The foot support of a leg exerciser tilts 30° either way from its middle position and latches every 15°, and staff need a scale on each side to set it, 2,000 a year in all. The scale sticks to the outer face of a flat metal cheek that is rounded to 45 mm radius about the ankle axis and has a slot reaching out to 23.7 mm radius. A fixed leg plate passes 1 mm outside the cheek, and its round end covers everything within 27 mm of the axis; the surface gets wiped with disinfectant.

There is only 1 mm between cheek and leg plate, so the scale has to be a film. I use 0.5 mm polycarbonate, which leaves 0.5 mm of running gap and stands up to wiping.

It is a ring segment from 27.5 to 42 mm radius. The inner edge starts just outside the leg plate's round end, so the marks aren't hidden behind it, and it also clears the slot. The outer edge stays 3 mm inside the cheek's rim, where a film would otherwise lift. The segment spans 106°, leaving blank film beyond the last marks.

There are 13 ticks at 5° spacing. Every third one is 10 mm long and the others 5 mm, so the long ticks are the five latched positions. They carry no figures, so staff count from the middle one. As drawn they have nothing to count to: the scale tilts with the cheek and the fixed leg plate bears no index mark, so the setting can't be read. Before the scale is made, the leg plate must get one. I am asking the leg plate's designer for a half-round notch, 2 mm wide and 1 mm deep, in the edge of the round end, in line with the middle tick when the foot support is in its middle position. It runs through the plate's full 8 mm, so the same plate serves either side, and staff follow it across the edge to its inner end, 0.5 mm from the film. A line on the outer face would stand 8.5 mm in front of the film. Seen from 45° above, it could read a whole latched position out, as the long ticks are only about 8 mm apart at their inner ends. The ticks are engraved 0.3 mm deep in the same laser job that cuts the outline, so there is no ink to rub off.

The part in CadQuery (millimetres):

```python
"""Ankle scale."""

import math
import cadquery as cq

ANKLE_TRAVEL = 30


def polar(r, angle, about=(0, 0)):
    return about[0] + r * math.cos(math.radians(angle)), about[1] + r * math.sin(math.radians(angle))


SCALE_T = 0.5
TICK_W = 0.15
TICK_DEPTH = 0.3
ANKLE_SCALE_RADII = (27.5, 42)
ANKLE_SCALE_ARC = 106

inner, outer = ANKLE_SCALE_RADII
half = ANKLE_SCALE_ARC / 2

sheet = (
    cq.Workplane("XY")
    .moveTo(*polar(inner, -half))
    .lineTo(*polar(outer, -half))
    .threePointArc((outer, 0), polar(outer, half))
    .lineTo(*polar(inner, half))
    .threePointArc((inner, 0), polar(inner, -half))
    .close()
    .extrude(SCALE_T)
)

# Tick marks from the rim inward
for k, angle in enumerate(range(-ANKLE_TRAVEL, ANKLE_TRAVEL + 1, 5)):
    length = 10 if k % 3 == 0 else 5
    tick = (
        cq.Workplane("XY")
        .box(length, TICK_W, TICK_DEPTH, centered=(False, True, False))
        .translate((outer - 2 - length, 0, SCALE_T - TICK_DEPTH))
        .rotate((0, 0, 0), (0, 0, 1), angle)
    )
    sheet = sheet.cut(tick)

result = sheet
```
